This is the removable lid of a quadcopter's hull. Take the datum at mid-hull on the rim, level with two M3 screws 10.4 mm either side; aft and up are positive. The hull's rim runs from -102 to 101 and is at most 42 mm wide. It is level to 28, falls to -4 at 53, steps up to -1.5 at 55 and falls to -13 at 101. The screws go down through a plate at rim height. Other screws' button heads stand 1.65 mm above it; the foremost two are at -92, 11.5 mm either side. An 11 mm wide and 2 mm thick strap, its underside at +6, clamps the lid from the screws to the tail; at its front it spreads to two ears of 4.3 mm radius round the screws. A fixed tab on the nose reaches back to -94.3, its underside at +5.4. An 8.4 mm wide beak rises to +6 from 95 aft, on a 14 mm wide pylon that starts at 103.6. A 12 mm panel push button sits at -70. Fan-driven warm air must get out. People lift the 1,150 g aircraft by this lid, outdoors in full sun. 150 a year.

White ASA suits the sun, and a print needs no mould for 150 lids. It is printed standing on its rear wall, so the shallow crown shows no layer steps.

The side walls are about 2 mm thick, and up to 2.5 mm aft of the screws. Two 8 mm posts carry the screws' clamping down to the plate, so the roof isn't crushed. A groove takes the strap with 0.25 mm round it.

The nose tab laps the lid by 2 mm. The lid slides back 2.3 mm to free it, and a slot 9 mm wide clears the beak on the way. The 2.5 mm step in the rim would block that slide, so the lid is first tipped by about 1.1 degrees. On the sloping rim I leave 0.2 mm for the layers' steps.

Warm air leaves through a lattice of slots in a trough ahead of the screws, and through three gills a side further aft. The button sits in a round well, on a 2 mm seat.

A plain underside would dip 0.03 mm into the two screw heads at -92. So it has a pocket over each, from 9 to 14 mm off the middle, from -98 to -88 and up to +2, which leaves 0.35 mm above the heads. The pockets are long enough for the lid's slide, and leave at least 1.5 mm of wall.

The part in CadQuery (millimetres):

```python
"""Top cover. +y is aft. The rim is at z = 31, so heights here are 31 more than from the datum on the rim. The spine is the strap, and the chassis the hull."""

import math
import cadquery as cq

SIDES = (-1, 1)
M3_CLEAR = 3.4
PLAY = 0.3                                  # between prints that slide
RIM = 31
PLATE_T = 2
NOSE_Y, COVER_END = -102, 101
SEAM = [(NOSE_Y, RIM), (28, RIM), (53, 27), (55, 29.5), (COVER_END, 18)]        # between chassis and cover
SEAM_GAP = 0.2                                                          # where the seam slopes across the layers
COVER_SLIDE = 2.3
BEAK, BEAK_W = [(95, 37), (95, 31), (104, 22), (104, 37)], 8.4          # stands in a slot of the cover, and takes a screw near the spine's tail end
POST_D = 8
GOLD_SCREWS = [(s * 10.4, 0) for s in SIDES]
COVER_FRONT = [(NOSE_Y, 17.6, 16.6, 32.8, 38.7), (-87, 18.1, 17.2, 33.2, 38.6), (-80, 21, 20, 34.3, 39.2), (-68, 21, 19.3, 36, 39.5), (-42, 21, 18.8, 37, 39.8),
               (-15, 21, 19.3, 36, 39.6), (3, 21, 20, 34.3, 39.2), (8, 19.5, 18.5, 34, 39)]
COVER_REAR = [(8, 19.5, 18.5, 34, 13, 37.3, 7.5, 39), (13, 19.5, 18.5, 34.2, 13, 37.3, 7.5, 39), (18, 20.7, 19.5, 34.6, 13.5, 37.4, 7.5, 39), (30, 20.7, 19.6, 35, 13.5, 37.3, 7.5, 39),
              (50, 20.5, 19.6, 34.7, 13, 36.4, 7.5, 39), (67, 20.1, 19, 31.4, 12, 33.4, 7.3, 37.6), (83, 19.6, 18.4, 27.8, 11, 30, 7.2, 36.9), (COVER_END, 19, 17.5, 23, 10, 26.3, 7, 36.9)]
COVER_WALL, COVER_ROOF = 1.7, 3.2
GILLS = [[(9.5, 50, 35.8), (21, 48, 34.7), (21, 22, 33.8)], [(9.5, 68, 33.1), (21, 66, 31.3), (21, 50, 31.4)], [(9.5, 84, 29.9), (21, 82, 27.7), (21, 68, 27.9)]]
VENT_FLOOR, VENT_T, VENT_W, VENT_Y, VENT_PITCH, VENT_COUNT = 38.2, 1.4, 11, -19.5, 5.6, 8
VENT_OUTER, VENT_INNER, VENT_R = [(4.5, 2), (4.5, -2), (1.4, 0)], [(0.5, 2), (0.5, -2), (3.6, 0)], 0.45
BUTTON_WELL, BUTTON_BOSS = 13.6, 17
BUTTON_Y, BUTTON_Z, BUTTON_D, BUTTON_GRIP = -70, 37.4, 12, 2            # 12 mm panel switch
TAB, TAB_Z = [(8.7, NOSE_Y - 1), (8.7, NOSE_Y), (5, -94.3)], 36.4
TAB_LAP = COVER_SLIDE - PLAY                                            # only the tab's tip lies over the cover
SPINE_Z, SPINE_W, SPINE_END, EAR_R, FORK_RIM = 37, 11, 127, 4.3, 2.4
HEAD_POCKET_X, HEAD_POCKET_Y, HEAD_POCKET_TOP = (9, 14), (-98, -88), RIM + 2       # clears the front screws' heads, also while the cover slides


def mirrored(half):
    """A closed outline from its +x half."""
    return [*half, *((-x, y) for x, y in reversed(half) if x)]


def across(y):
    """The cross section at y: sketch x is x, sketch y is z, and the normal points forward."""
    return cq.Workplane("XZ", origin=(0, y, 0))


def level(z):
    return cq.Workplane("XY", origin=(0, 0, z))


def posts(points, d, top, foot=0):
    return level(foot).pushPoints(points).circle(d / 2).extrude(top - foot)


def block(xs, ys, zs):
    return (
        cq.Workplane("XY")
        .box(abs(xs[1] - xs[0]), abs(ys[1] - ys[0]), abs(zs[1] - zs[0]))
        .translate((sum(xs) / 2, sum(ys) / 2, sum(zs) / 2))
    )


def wide(w):
    return -w / 2, w / 2


def seam_z(y):
    (y0, z0), (y1, z1) = next((a, b) for a, b in zip(SEAM, SEAM[1:]) if y <= b[0] or b == SEAM[-1])
    return z0 + (z1 - z0) * (y - y0) / (y1 - y0)


def crowned(y, foot, half, shoulder, crown):
    """Section with leaning sides and an arched top."""
    left = (-shoulder[0], shoulder[1])
    return (
        across(y)
        .polyline([left, (-half, foot), (half, foot), shoulder])
        .threePointArc((0, crown), left)
        .close()
        .val()
    )


def ridged(y, foot, half, shoulder, flank, ridge):
    """Section whose flanks sweep up to a flat ridge."""
    left = [(-x, z) for x, z in (ridge, flank, shoulder)]
    return (
        across(y)
        .polyline([left[2], (-half, foot), (half, foot), shoulder])
        .spline([flank, ridge], includeCurrent=True)
        .lineTo(*left[0])
        .spline(left[1:], includeCurrent=True)
        .close()
        .val()
    )


def loft(sections, ruled=False):
    return cq.Workplane(obj=cq.Solid.makeLoft(sections, ruled))


def spine_outline(grow=0, end=SPINE_END):
    x, half, r = GOLD_SCREWS[1][0], SPINE_W / 2 + grow, EAR_R + grow
    neck = x + r * math.sqrt(2) - half
    diagonal = r * math.cos(math.radians(45))
    mid_x, mid_y = x + r * math.cos(math.radians(22.5)), -r * math.sin(math.radians(22.5))
    wire = (
        cq.Workplane("XY")
        .moveTo(-x, -r)
        .lineTo(x, -r)
        .threePointArc((mid_x, mid_y), (x + diagonal, diagonal))
        .lineTo(half, neck)
        .lineTo(half, end)
        .lineTo(-half, end)
        .lineTo(-half, neck)
        .lineTo(-x - diagonal, diagonal)
        .threePointArc((-mid_x, mid_y), (-x, -r))
        .close()
        .val()
    )
    return (
        cq.Sketch()
        .face(wire)
        .vertices(">>Y[-2]").fillet(14 - grow)
        .reset()
        .vertices(">Y").fillet(1.5)
        .reset()
    )


w, roof = COVER_WALL, COVER_ROOF
front = [crowned(y, RIM - 1, half, (x, z), crown) for y, half, x, z, crown in COVER_FRONT]
rear = [ridged(y, seam_z(y) - 1, half, (sx, sz), (fx, fz), (rx, rz)) for y, half, sx, sz, fx, fz, rx, rz in COVER_REAR]
cover = (
    loft(front[:3], ruled=True)
    .union(loft(front[2:7]))
    .union(loft(front[6:], ruled=True))
    .union(loft(rear[:3], ruled=True))
    .union(loft(rear[2:]))
)

# rim round the spine's fork
rim = (
    level(RIM + 2)
    .placeSketch(spine_outline(FORK_RIM, 30))
    .extrude(SPINE_Z + PLATE_T - RIM - 1)
    .edges(">Z")
    .fillet(1)
    .cut(cq.Workplane("YZ").polyline([(4, 40.5), (31, 37), (31, 41), (4, 41)]).close().extrude(20, both=True))
)
cover = cover.union(rim)

# hollow
front_hollow = [
    crowned(y - (y == NOSE_Y), RIM - 2, half - w, (x - w, z - w + 0.3), crown - roof - 0.7 * (y < -85))
    for y, half, x, z, crown in COVER_FRONT
]
rear_hollow = [
    across(min(y, COVER_END - w))
    .polyline(mirrored([(half - w, seam_z(y) - 2), (sx - w, max(sz - 4.6, seam_z(y) + 0.3)), (min(fx, 10) - 2.5, fz - 4.5), (rx - 3, SPINE_Z - w)]))
    .close()
    .val()
    for y, half, sx, sz, fx, fz, rx, _ in COVER_REAR
]
cover = cover.cut(loft(front_hollow, ruled=True)).cut(loft(rear_hollow, ruled=True))

cover = (
    cover
    .union(posts(GOLD_SCREWS, POST_D, SPINE_Z, RIM))
    .union(block(wide(2 * GOLD_SCREWS[1][0]), (-EAR_R - w, COVER_REAR[1][0]), (SPINE_Z - w, SPINE_Z - 0.5)))
    .union(posts([(0, BUTTON_Y)], BUTTON_BOSS, BUTTON_Z, BUTTON_Z - BUTTON_GRIP))
)
below_seam = (
    cq.Workplane("YZ")
    .polyline([(NOSE_Y - 1, RIM), (SEAM[1][0] - 2, RIM), *((y, z + SEAM_GAP) for y, z in SEAM[1:]), (COVER_END, 0), (NOSE_Y - 1, 0)])
    .close()
    .extrude(25, both=True)
)
cover = cover.cut(below_seam)
cover = cover.cut(block(wide(BEAK_W + 2 * PLAY), (BEAK[0][0] - COVER_SLIDE - PLAY, COVER_END), (0, SPINE_Z + 1)))       # slot for the pylon's beak

# groove for the spine; notch for the nose's tab, with a ledge that the tab's tip holds down
cover = cover.cut(level(SPINE_Z).placeSketch(spine_outline(0.25)).extrude(5))
cover = cover.cut(posts(GOLD_SCREWS, M3_CLEAR, SPINE_Z, SPINE_Z - 8))
notch = mirrored([(x + 0.25, y + 0.25) for x, y in TAB])
ledge_y = TAB[2][1] - TAB_LAP
ledge = block(wide(2 * TAB[0][0]), (ledge_y, ledge_y + 2 * TAB_LAP), (RIM - 1, RIM + 11))
cover = (
    cover
    .cut(level(TAB_Z - 0.1).polyline(notch).close().extrude(5))
    .cut(level(RIM).polyline(notch).close().extrude(10).cut(ledge))
)

# vent trough with its lattice, and the button's seat
trough = (
    across(-8)
    .polyline(mirrored([(VENT_W / 2 - 0.8, VENT_FLOOR), (VENT_W / 2 + 1.6, VENT_FLOOR + 2)]))
    .close()
    .extrude(-8 - BUTTON_Y)
)
cover = cover.cut(trough).cut(
    block(wide(VENT_W), (VENT_Y + VENT_PITCH / 2, VENT_Y - (VENT_COUNT - 0.5) * VENT_PITCH), (RIM, VENT_FLOOR - VENT_T))
)
vents = (
    cq.Sketch()
    .push([(0, VENT_Y - k * VENT_PITCH) for k in range(VENT_COUNT)])
    .polygon([*VENT_OUTER, VENT_OUTER[0]])
    .reset()
    .push([(0, VENT_Y - (k + 0.5) * VENT_PITCH) for k in range(VENT_COUNT - 1)])
    .polygon([*VENT_INNER, VENT_INNER[0]])
    .reset()
)
lattice = level(RIM).placeSketch(vents).extrude(10).edges("|Z").fillet(VENT_R)
cover = cover.cut(lattice).cut(lattice.mirror("YZ"))
cover = (
    cover
    .cut(posts([(0, BUTTON_Y)], BUTTON_WELL, BUTTON_Z + 4, BUTTON_Z))
    .cut(posts([(0, BUTTON_Y)], BUTTON_D + 0.2, BUTTON_Z, BUTTON_Z - 5))
)

# pockets over the heads of the two front screws
for s in SIDES:
    cover = cover.cut(block([s * x for x in HEAD_POCKET_X], HEAD_POCKET_Y, (RIM, HEAD_POCKET_TOP)))

# three gills a side, each with its outlet in the inner corner
for s in SIDES:
    for gill in GILLS:
        floor = cq.Face.makeFromWires(cq.Wire.makePolygon([cq.Vector(s * x, y, z) for x, y, z in gill], close=True))
        cover = cover.cut(cq.Workplane(obj=cq.Solid.extrudeLinear(floor, cq.Vector(0, 0, 10))))
        x, y, z = gill[0]
        outlet = (
            level(z + 1)
            .polyline([(s * (x + 0.9), y - 0.4), (s * (x + 4.6), y - 1.1), (s * (x + 3.3), y - 3.6)])
            .close()
            .extrude(-10)
            .edges("|Z")
            .fillet(VENT_R)
        )
        cover = cover.cut(outlet)

result = cover
```
